Please design the wall that closes the back of a steel battery case. Take x from the case's middle, z from the floor's underside and depth forward from the rear edge.

The floor is 1.2 mm thick, with two 4 mm locating holes at x ±150, depth 7. The side walls stand 437.6 mm apart and end at z 220, where the lid lies. Its three M3 screws come down at x 0 and ±179, depth 7.

Near this wall, battery modules fill the case between z 16 and 160. They end 3.4 mm from the rear edge and 5.5 mm from the side walls. Above and below them the last 18 mm of depth are free.

The battery gives off up to 110 W, mostly through its steel case. Warm air, and gas from a failed cell, must leave above the modules. Air enters through 2,800 mm² of openings low in the sides, with their middle at z 65. Fingers must stay out. The case is indoors. We need 3,000 a year.

This wall closes the box, holds the lid's rear edge and lets air out. I make it from 1.2 mm DC01, laser-cut and bent, which needs no press tool at 3,000 a year.

All four edges are bent forward into 12.5 mm flanges. Three of them lie on the floor and side walls for spot welding, and the top one carries the lid. The side flanges fit the 5.5 mm gap beside the modules, and the other two lie in the free depth above and below.

The top flange has three 4.2 mm holes for self-clinching M3 nuts under the lid's screws. The bottom flange repeats the two 4 mm locating holes, so pins through the floor place the wall for welding.

Thirty upright slots, 24 x 3 mm, lie between z 182 and 206, well above the cells. Together they open about 2,100 mm², three quarters of the inlet area. The draught is weak: with the inlets' middle at z 65, 129 mm of air 15 K warmer than the room drives about 0.36 l/s, which carries off 6 W. The rest of the 110 W warms the cells and leaves through the steel case. At 3 mm wide the slots keep fingers out.

The part in CadQuery (millimetres):

```python
"""Rear panel.

y runs rearward from the case's front face; the rear edge is at y = 434, so the brief's depth is 434 - y.
"""

import cadquery as cq

CLINCH = {3: (4.2, 6.3, 1.5), 4: (5.4, 7.9, 2), 5: (6.4, 8.7, 2), 6: (8.7, 11, 4)}  # shank, body, height
CLINCH_HOLE = {d: sizes[0] for d, sizes in CLINCH.items()}
WIDTH, DEPTH, HEIGHT = 440, 434, 221.5  # the height of a 5U panel, IEC 60297
SHEET_T = 1.2  # tray and inner sheets
COVER_T = 1.5  # lid, its rails and front panel
BEND_R = 1.2
RELIEF = 0.5  # corner reliefs reach this far past the bends
FLANGE = 12.5
TRAY_H = HEIGHT - COVER_T
INNER_W = WIDTH - 2 * SHEET_T
JIG_HOLE, JIG_X = 4, 150  # the welding jig's pins pass through the floor and place bulkhead, bearers and rear panel
SCREW_INSET = 7
SCREW_XS = (-179, 0, 179)
REAR_SCREWS = [(x, DEPTH - SCREW_INSET) for x in SCREW_XS]
AIR_SLOT, AIR_PITCH = (24, 3), 10
OUTLETS, OUTLET_Z = 30, 194  # in the rear panel, for warm air and vent gas


def folded(width, length):
    """An upright channel: a web at the rear with a flange bent forward at each side."""
    y = DEPTH - FLANGE / 2
    inside = (
        cq.Workplane("XY", origin=(0, y - SHEET_T, 0))
        .box(width - 2 * SHEET_T, FLANGE, length)
        .edges("|Z and >Y")
        .fillet(BEND_R)
    )
    return (
        cq.Workplane("XY", origin=(0, y, 0))
        .box(width, FLANGE, length)
        .edges("|Z and >Y")
        .fillet(BEND_R + SHEET_T)
        .cut(inside)
    )


def pan():
    """A wall across the tray, with four flanges bent from its face."""
    height = TRAY_H - SHEET_T
    corner = BEND_R + SHEET_T + RELIEF
    top_and_bottom = folded(height, INNER_W - 2 * corner).rotate((0, 0, 0), (0, 1, 0), 90)
    sides = folded(INNER_W, height - 2 * corner)
    return top_and_bottom.union(sides).translate((0, 0, (SHEET_T + TRAY_H) / 2))


jig_holes = (
    cq.Workplane("XY", origin=(0, 0, SHEET_T))
    .pushPoints([(s * JIG_X, DEPTH - SCREW_INSET) for s in (-1, 1)])
    .circle(JIG_HOLE / 2)
    .extrude(SHEET_T)
)
air_slots = (
    cq.Workplane("XZ", origin=(0, DEPTH, OUTLET_Z))
    .rarray(AIR_PITCH, 1, OUTLETS, 1)
    .slot2D(*AIR_SLOT, angle=90)
    .extrude(SHEET_T)
)
nut_holes = (
    cq.Workplane("XY", origin=(0, 0, TRAY_H - SHEET_T))
    .pushPoints(REAR_SCREWS)
    .circle(CLINCH_HOLE[3] / 2)
    .extrude(SHEET_T)
)

result = pan().cut(jig_holes).cut(air_slots).cut(nut_holes)
```
